The fixed part of a small brushless motor on a racing quadcopter is wanted, 6,000 a year: it holds two 4 x 9 x 4 mm bearings and the stator, and bolts to a flat arm. Heights count from the arm's face: the bearings sit at 1.5 to 5.5 and 8.5 to 12.5 mm, and the stator, with a 10.9 mm bore, at 4.9 to 10.9 mm. The stator has a round key of 1.2 mm radius centred 6.35 mm from the axis, on the side opposite the leads, and its coils hang down to 3.5 mm. Four M3 screws come up through the arm on an 8 mm radius and reach 3 mm above its face, three leads leave between two of them, and the spinning rotor ring starts at 3.9 mm height outside a radius of 11.7 mm. The base carries 13 N of thrust and 0.155 N m of torque.

Two bearings have to share one axis, so the base is turned from 7075 bar with both seats finished in one chucking. A 7.8 mm bore between them leaves a shoulder for each outer ring.

The tube is 10.8 mm across, which leaves 0.9 mm of wall round the bearings and 0.05 mm a side for the stator's adhesive. A 12 mm step at 4.9 mm sets the stator's height. A round groove 0.3 mm deep takes its key and still leaves 0.6 mm of wall.

Milling then turns the flange into four feet, 5.2 mm wide and 3 mm thick, with the leads passing between two of them. The feet are tapped M3 right through, so the screws engage over one diameter. Torque puts only 0.155 / 0.008 / 4 = 5 N on each screw. The flange top, with the screw tips level with it, is 0.5 mm below the coils and 0.9 mm below the rotor ring.

The model, in build123d:

```python
"""Motor base."""

from build123d import *

BASE_D, BASE_T, BASE_FOOT_W, BASE_SCALLOP, BASE_BOLT_R = 22.5, 3, 5.2, 3, 8
BEARING_D = 9
BEARING_W = 4
BEARING_SHOULDER_D = 7.8
BEARING_Z, BEARING_PRESS = (1.5, 8.5), 0.012  # the seats are N7
TUBE_D, TUBE_SEAT_D, TUBE_TOP = 10.8, 12, 12.5
KEYWAY_D = 2.5
KEYWAY_DEPTH = 0.3
KEYWAY_R = (TUBE_D + KEYWAY_D) / 2 - KEYWAY_DEPTH
LEAD_IN = 0.3
STATOR_Z = 4.9
ON_BASE = (Align.CENTER, Align.CENTER, Align.MIN)


def turned(profile):
    """The half section of a round piece from points (radius, z), to revolve about z."""
    with BuildSketch(Plane.XZ) as sketch:
        with BuildLine():
            Polyline(profile, close=True)
        make_face()
    return sketch.sketch


def base_cross():
    """The four feet of a motor base; the leads leave between two of them, toward -x."""
    with BuildSketch() as sketch:
        Rectangle(2 * BASE_D, BASE_FOOT_W, rotation=45)
        Rectangle(2 * BASE_D, BASE_FOOT_W, rotation=-45)
        Circle(TUBE_SEAT_D / 2 + 1)
        fillet([v for v in sketch.vertices() if Vector(v).length < BASE_D / 2 and min(abs(v.X), abs(v.Y)) > 0.1], BASE_SCALLOP)
    return sketch.sketch


bore, shoulder, tube = (BEARING_D - BEARING_PRESS) / 2, BEARING_SHOULDER_D / 2, TUBE_D / 2
low, high = BEARING_Z[0] + BEARING_W, BEARING_Z[1]
profile = [(bore + LEAD_IN, 0), (BASE_D / 2, 0), (BASE_D / 2, BASE_T - LEAD_IN), (BASE_D / 2 - LEAD_IN, BASE_T), (TUBE_SEAT_D / 2, BASE_T),
           (TUBE_SEAT_D / 2, STATOR_Z), (tube, STATOR_Z), (tube, TUBE_TOP - LEAD_IN), (tube - LEAD_IN / 2, TUBE_TOP), (bore + LEAD_IN / 2, TUBE_TOP),
           (bore, TUBE_TOP - LEAD_IN), (bore, high), (shoulder, high), (shoulder, low), (bore, low), (bore, LEAD_IN)]
with BuildPart() as base:
    revolve(turned(profile), Axis.Z)
    extrude(base_cross(), TUBE_TOP, mode=Mode.INTERSECT)
    with PolarLocations(BASE_BOLT_R, 4, 45):
        Cylinder(3 / 2, BASE_T, align=ON_BASE, mode=Mode.SUBTRACT)  # M3 on 16 x 16
    with Locations((KEYWAY_R, 0, STATOR_Z)):
        Cylinder(KEYWAY_D / 2, TUBE_TOP, align=ON_BASE, mode=Mode.SUBTRACT)

result = base.part
```
